A small locking hook at the end of a nipper's handle has to swing clear by itself when released, and this part pushes it. Sizes are from the hook's pivot pin, x forward along the handle and y outward. The hook's hub has a flat 2 mm outward of the pin, which should lie against this part at rest. As the hook turns, the hub's corner reaches 3.1 mm. The part lies in a groove 2.2 mm wide with its floor at y = 4.3. Over the hub, from x = 1.2 to x = −3.1, the groove is open through the handle's back. At x = 18 a 1.05 mm hole runs outward from that floor to y = 6.05 and is the only anchorage. A force of about 2 N on the flat is enough. The handle is washed and steam sterilised, and 20,000 tools a year take one each.

The groove's floor ends just ahead of the pin, 4.3 − 3.1 = 1.2 mm beyond the reach of the hub's corner, which leaves room for a 1 mm wire and little more. The arm's tip, which is lifted furthest, has the opening behind it. Stainless 301 spring wire bears the steam and needs no hardening.

One bend makes the whole part: square as fitted, 3° short of it when free, to take up the leg's play. A leg, 4 mm long from the corner, reaches 1.75 mm into the hole, and a 19 mm arm runs back in the groove, 1 mm past the pin. The bend's inside radius is 1.5 mm, one and a half wire diameters, to spare the hard wire.

The arm's near face would lie 1.55 mm from the pin, so the flat pushes it aside by 0.45 mm. At 3EI/L³ = 4.8 N/mm that gives at least 2.2 N. The 3° add 0.94 mm at the hub, and the leg's play, 0.05 mm in 1.75 mm, takes back 0.51 mm. At the hub's corner the deflection is therefore about 1.55 + 0.43 = 1.98 mm and the stress 1,740 MPa. Hard-drawn wire of this size breaks at about 1,900 MPa, so the wire must be drawn hard and will probably still take some set. Up to 0.43 mm of set leaves the 2.2 N on the flat; how much it takes is still to be tested.

CAD program (CadQuery, mm):

```python
"""Latch spring. A wire in the handle's groove that bears on the latch's hub; origin at its corner.

Drawn square, as fitted; the free wire is bent 3 degrees short of that.
"""

import cadquery as cq

END_PIN = (-85.5, 30.3)  # the hook's pivot pin, from the pivot between the two handles
GROOVE_X = -67.5
CAM_FLAT = 2
WIRE_D, WIRE_BEND_R = 1, 2
WIRE_LEG, WIRE_TIP, WIRE_PRELOAD = 4, 1, 0.45  # leg, overhang past the latch pin, and how far the hub bends it aside
WIRE_CORNER = (GROOVE_X, END_PIN[1] + CAM_FLAT + WIRE_D / 2 - WIRE_PRELOAD)
WIRE_ARM = WIRE_CORNER[0] - END_PIN[0] + WIRE_TIP

wire = (
    cq.Workplane("XY")
    .moveTo(-WIRE_ARM, 0)
    .lineTo(-WIRE_BEND_R, 0)
    .tangentArcPoint((0, WIRE_BEND_R), relative=False)
    .lineTo(0, WIRE_LEG)
)

spring = cq.Workplane("YZ", origin=(-WIRE_ARM, 0, 0)).circle(WIRE_D / 2).sweep(wire)

result = spring
```
